- Lower half of a motion platform's control box. Datum: centre of its underside, y to the back.
- Board 172 × 128 × 1.6, underside at 7. Its M3 screws go on into the deck at x 0, ±76, y −50 and 36.
- Lid: outline 186 × 140, resting at height 30. Its skirt is 1.85 thick, with snap grooves at height 33.5 in the middle of both ends and at x 46.5 in front. It must pry off. At x 76 its back edge has a notch 6.5 wide, up to height 30.75, for the Ø6 lead.
- Back: twenty leads, 8 apart, at height 27.5. All are Ø3 except Ø4.5 at x −60 and Ø6 at x 76. They go in with plugs on. A bar with 2.9 tapping screws at x 0, ±40, ±83, y 75.5 clamps them.
- Front: USB plug 12 × 8 at x −20, height 14.8; grommet for a 14 × 8 hole in a 3.2 wall at x 10, height 22; Ø2 wire at x −46, height 27.5.
- Right end: Ø2 wire at y −34, height 27.5.
- Five a year.

Many openings, undercut barbs and five pieces a year point to printing in PA12, which is also tough enough to snap.

The grommet sets the wall at 3.2. Six Ø9 posts lift the board to 7, and its screws clamp board and tray to the deck together.

Leads with plugs on can't be threaded through holes, so their notches are open at the top and 0.5 wider than the lead. Behind the wall stands a shelf, 174 × 11 and 12 deep, with half bores 0.3 under the leads' size, so the bar pinches them. Its Ø2.2 pilot holes lie beside the leads.

A lip 1.1 thick and 6 high locates the lid with 0.25 of play. Three barbs, 20 long, stand out 1.05 and so catch by 0.8. Both flanks slope at 45°, which lets the lid come off again; a notch at each end takes a screwdriver. The left end has a panel sunk by 0.6, which marks the place for a further opening. The 2.6 of wall left there is too thick to knock out and has to be cut.

The model, in FreeCAD:

```python
"""Box tray."""

import FreeCAD as App
import Part
from FreeCAD import Vector

box_l = 186
box_w = 140
box_h = 68
box_corner = 5
box_wall = 3.2
tray_h = 30
lip_t = 1.1
lip_h = 6
lip_play = 0.25
barb, barb_land, barb_l, barb_z = 0.8, 0.6, 20, 33.5  # both flanks at 45 degrees
pry_y, pry_w, pry_h = 36, 12, 2  # a notch for a screwdriver under each end of the lid
knockout = (56, 16)
knockout_z = 17
trim_depth = 0.6
board_z = 7
board_screws = [(x, y) for x in (-76, 0, 76) for y in (-50, 36)]
notch_count = 20
notch_pitch = 8
notch_play = 0.5
notch_xs = [((notch_count - 1) / 2 - k) * notch_pitch for k in range(notch_count)]
notch_of = {"stop": 0, 2: 1, 3: 2, 4: 3, "coils": 4, 5: 16, "inlet": 17, 1: 18, 6: 19}  # numbers are the legs' sensors
lead_z = 27.5
shelf_w = 11
shelf_h = 12
clamp_l = 174
clamp_grip = 0.3
clamp_screws = [(x, (box_w + shelf_w) / 2) for x in (-83, -40, 0, 40, 83)]
clamp_pilot = 2.2
usb_x = -20
usb_z = 14.8
usb_way = (14, 10)
tilt_x = 10
entry_z = 22
grommet_way = (14, 8)
feed_x, side_feed_y, wire_d = -46, -34, 2
stop_d = 6
lead_d = 3
flex_d = 4.5
notch_ds = [{notch_of["stop"]: stop_d, notch_of["inlet"]: flex_d}.get(k, lead_d) for k in range(notch_count)]


def centred_box(length, width, height, x=0, y=0, z=0):
    """A box that stands on z, centred on x and y."""
    return Part.makeBox(length, width, height, Vector(x - length / 2, y - width / 2, z))


def rounded_box(length, width, height, corner, z=0):
    box = centred_box(length, width, height, z=z)
    uprights = [e for e in box.Edges if abs(e.Vertexes[0].Z - e.Vertexes[1].Z) > height / 2]
    return box.makeFillet(corner, uprights)


def box_block(inset, z, height):
    return rounded_box(box_l - 2 * inset, box_w - 2 * inset, height, box_corner - inset, z)


lip_inset = box_wall - lip_t
barb_places = [
    App.Placement(Vector(x, y, barb_z), App.Rotation(Vector(0, 0, 1), a))
    for x, y, a in ((box_l / 2, 0, 0), (-box_l / 2, 0, 180), (box_l / 4, -box_w / 2, -90))
]


def barb_block(place, high):
    section = [(0, -high - barb_land / 2), (high, -barb_land / 2), (high, barb_land / 2), (0, high + barb_land / 2)]
    points = [Vector(x - lip_inset, -barb_l / 2, z) for x, z in section]
    face = Part.Face(Part.makePolygon(points + points[:1]))
    return face.extrude(Vector(0, barb_l, 0)).transformed(place.toMatrix())


def lead_grooves(z):
    """The bores, a little under the leads' size, that the shelf and the clamp share."""
    return [
        Part.makeCylinder((d - clamp_grip) / 2, shelf_w, Vector(x, box_w / 2, z), Vector(0, 1, 0))
        for x, d in zip(notch_xs, notch_ds)
    ]


lip = box_block(lip_inset, tray_h, lip_h)
lip = lip.makeChamfer(0.3, [e for e in lip.Edges if e.CenterOfMass.z > tray_h + lip_h - 0.01])
tray = box_block(0, 0, tray_h).fuse(lip)
tray = tray.cut(box_block(box_wall, box_wall, box_h))

adds = [barb_block(place, barb + lip_play) for place in barb_places]  # the lid snaps over these
adds += [Part.makeCylinder(4.5, board_z, Vector(x, y, 0)) for x, y in board_screws]
adds.append(centred_box(clamp_l, shelf_w, shelf_h, 0, (box_w + shelf_w) / 2, lead_z - shelf_h))
tray = tray.fuse(adds).removeSplitter()

cuts = [centred_box(2 * lip_inset - 1, pry_w, pry_h, s * box_l / 2, pry_y, tray_h - pry_h) for s in (-1, 1)]
cuts += [Part.makeCylinder(1.75, board_z + 2, Vector(x, y, -1)) for x, y in board_screws]
cuts += [Part.makeCylinder(clamp_pilot / 2, shelf_h + 2, Vector(x, y, lead_z - shelf_h - 1)) for x, y in clamp_screws]
cuts += lead_grooves(lead_z)
tray = tray.cut(cuts)

# the wall ends level with the shelf, and the clamp covers the gap
tray = tray.cut(centred_box(notch_count * notch_pitch, box_wall, 2 * lip_h, 0, (box_w - box_wall) / 2, lead_z))

rear_notches = [(x, (box_w - box_wall) / 2, 0, d) for x, d in zip(notch_xs, notch_ds)]
feed_notches = [(feed_x, (box_wall - box_w) / 2, 0, wire_d), ((box_l - box_wall) / 2, side_feed_y, 90, wire_d)]
notches = []
for x, y, a, d in rear_notches + feed_notches:  # the leads are laid in with their plugs on, and the lid shuts them in
    notch = centred_box(d + notch_play, box_wall, 2 * lip_h, x, y, lead_z - (d + notch_play) / 2)
    notches.append(notch.rotated(Vector(x, y, 0), Vector(0, 0, 1), a))
tray = tray.cut(notches)

openings = []
for x, z, way in ((usb_x, usb_z, usb_way), (tilt_x, entry_z, grommet_way)):
    place = App.Placement(Vector(x, box_wall - box_w / 2, z), App.Rotation(Vector(1, 0, 0), 90))
    openings.append(rounded_box(*way, box_wall, 2).transformed(place.toMatrix()))

# a sunk panel that marks where an opening can be cut
place = App.Placement(Vector(-box_l / 2, 0, knockout_z), App.Rotation(Vector(1, 1, 1), 120))
openings.append(rounded_box(*knockout, trim_depth, 2).transformed(place.toMatrix()))

result = tray.cut(openings).removeSplitter()
Part.show(result)
```
